The battery of an electric tug rolls out sideways in a tray. Design the tray's floor and long sides. Datum: middle of the tray, underside; x along its travel, y to the rear, z up.

- Contents: four blocks, each 173 along x, 330 across, 210 high and 33 kg, at a pitch of 174, with 30 free in the middle for a lifting post.
- It runs on two rows of rollers, which touch the underside from 158 to 172 off the middle. Guide rails stand at ±173 and reach 42 up.
- End plates, 6 thick, are welded on at both ends.
- An 8 mm catch pin in the front rail, 22 up, holds the tray at home at x 295, and again after 322 of travel toward +x.
- On the front side, above the rail: a connector 70 high with studs at x 255, z 82 ±17.45, and a fuse with studs at x 32 and 148, z 82. All studs are M6.

One per machine, 60 machines a year.

Floor and sides are one sheet of 3 mm DC01, laser cut and folded to a U. The end plates close it, so it needs no corner folds.

It is 342 wide outside, which leaves 2 to each rail and 3 at each end of a block. Its length of 732 leaves 4 beyond the outer blocks.

The rollers run under the edges, just where the sheet bends. A tight inside radius of 3 lets the flat floor begin 6 from the side, so about 6 mm of each roller's width still bears on it.

The sides are 120 high. The connector reaches 117, so it is backed over its full height. Studs are pressed into 6 mm holes, as nobody can hold a nut behind them once the blocks are in.

Two slots of 12 by 10 in the front side, at x 295 and -27, receive the catch pin at both positions. They are longer than the pin, so it drops in without exact aim.

The part in CadQuery (millimetres):

```python
"""Battery tray."""

import cadquery as cq

SIDES = (1, -1)


def pair_of(u, centre=(0, 0)):
    return [(centre[0] + s * u, centre[1]) for s in SIDES]


SKIN = 3
SKIN_BEND = 3
TRAY_HALF = (366, 171)
TRAY_HEIGHT = 120
PLUNGER_AT, TRAY_TRAVEL = (295, 22), 322  # it catches the tray at home, and at the end of its travel, with its weight 133 inside the last roller
TRAY_PLUG_AT = (270, 82)
TRAY_STUDS = [(-15, s * 17.45) for s in SIDES]
FUSE_AT, FUSE_BOLTS = (90, 82), pair_of(58)


def moved(points, to):
    return [(u + to[0], v + to[1]) for u, v in points]


TRAY_HOLES = moved(TRAY_STUDS, TRAY_PLUG_AT) + moved(FUSE_BOLTS, FUSE_AT)


def make_battery_tray():
    length, half = TRAY_HALF
    inside = (
        cq.Workplane("XY", origin=(0, 0, SKIN))
        .box(2 * length, 2 * (half - SKIN), TRAY_HEIGHT - SKIN, centered=(True, True, False))
        .edges("|X and <Z")
        .fillet(SKIN_BEND)
    )
    tray = (
        cq.Workplane("XY")
        .box(2 * length, 2 * half, TRAY_HEIGHT, centered=(True, True, False))
        .edges("|X and <Z")
        .fillet(SKIN_BEND + SKIN)
        .cut(inside)
    )
    front = cq.Workplane("XZ", origin=(0, -half, 0))
    slots = (
        front.pushPoints([(PLUNGER_AT[0] - travel, PLUNGER_AT[1]) for travel in (0, TRAY_TRAVEL)])
        .slot2D(12, 10)
        .extrude(-SKIN)
    )
    holes = front.pushPoints(TRAY_HOLES).circle(6 / 2).extrude(-SKIN)
    return tray.cut(slots).cut(holes)


result = make_battery_tray()
```
